A round can, 250 mm across, swings between two lugs of an iron casting on 30 mm trunnion pins. Something must keep it from sliding sideways along the pins, at both sides.

- From the can's centreline, its wall lies at 125 mm and the inner face of each lug at 132 mm. The lug faces stay as cast, so the gap varies from casting to casting. Behind the pin, a scoop for the can's rear end hollows each face by up to 2 mm. The can's wall has a 32 mm hole round each pin.
- Wanted play: 0.2 mm at each side.
- The can weighs about 40 kg, and pushes sideways only when the robot turns or brakes. It pushes hardest when the robot runs into its track's end buffers, which stop it from 1.5 m/s within 50 mm.
- It swings slowly, back and forth, through part of a turn.
- Wood dust; greased pins nearby. No other lubrication can be counted on.
- Two per robot, 600 a year.

The rough gap decides this piece: it has to be easy to cut to length at the fitting bench. Acetal can be faced on a small lathe in a minute, slides dry on painted metal and doesn't score the can.

The ring is turned from tube. Its nominal length once fitted is 6.8 mm, which is the 7 mm gap less 0.2 of play. Supplied at that length, it could only be made shorter: in a gap of 8 mm it would leave 1.2 mm of play. So it is made 10 mm long, enough for a gap of up to 10.2 mm; the fitter then faces each ring to the gap measured in front of the pin, less 0.2, and chamfers the cut edges again. The bore of 30.2 mm lets it sit loosely on the pin, which holds it captive, so it needs no fastening.

The outside is 50 mm. As the can's wall is curved, the ring touches it only along two short strips beside the pin. The strip behind the pin lies over the lug's hollow and gives way, so the front one, 8.5 mm long, carries nearly all. At the end buffers the can slows by 1.5² / (2 × 0.05) = 22.5 m/s² and pushes with some 900 N. On that strip this makes a contact pressure of about 29 MPa (Hertz, with 2800 MPa for acetal's modulus); acetal yields at about 65, so that is acceptable. All edges have a 0.5 mm chamfer.

CAD program (build123d, mm):

```python
"""Thrust ring, about the pin's axis. z = 0 is the lug's inner face, 132 from the can's centreline, and z points toward the can."""

from build123d import *

Z = Vector(0, 0, 1)


def point(frame, *p):
    return (frame * Pos(Vector(*p))).position


def heading(frame, way):
    return point(frame, way) - frame.position


def sleeve(outer, bore, z0, z1, edge=0.5):
    """Half section (radius, z) of a chamfered ring, or of a pin if bore is 0."""
    r, b = outer / 2, bore / 2
    outside = [(r - edge, z0), (r, z0 + edge), (r, z1 - edge), (r - edge, z1)]
    return outside + ([(b + edge, z1), (b, z1 - edge), (b, z0 + edge), (b + edge, z0)] if bore else [(0, z1), (0, z0)])


PIN_D = 30
LUG_GAP = 132
CAN_D = 250
THRUST_RING_D, THRUST_PLAY = 50, 0.2  # a ring on each trunnion pin locates the can between the lugs
THRUST_SPARE = 3.2  # extra length, from which the fitter faces the ring to its gap
THRUST_RING = sleeve(THRUST_RING_D, PIN_D + THRUST_PLAY, 0, LUG_GAP - CAN_D / 2 - THRUST_PLAY + THRUST_SPARE)


def outline(corners):
    """A sketch through corners (u, v), rounded where a corner has a third number."""
    with BuildSketch() as sketch:
        Polygon(*[c[:2] for c in corners], align=None)
        for u, v, radius in (c for c in corners if len(c) > 2):
            fillet(sketch.vertices().sort_by_distance((u, v, 0))[0], radius)
    return sketch.sketch


def turned(profile, at=Location(), mode=Mode.ADD):
    """Revolves a half section (radius, z) about the z axis of at."""
    revolve(at * (Plane.XZ * outline(profile)), Axis(at.position, heading(at, Z)), mode=mode)


profile = THRUST_RING

with BuildPart() as piece:
    turned(profile)

result = piece.part
```
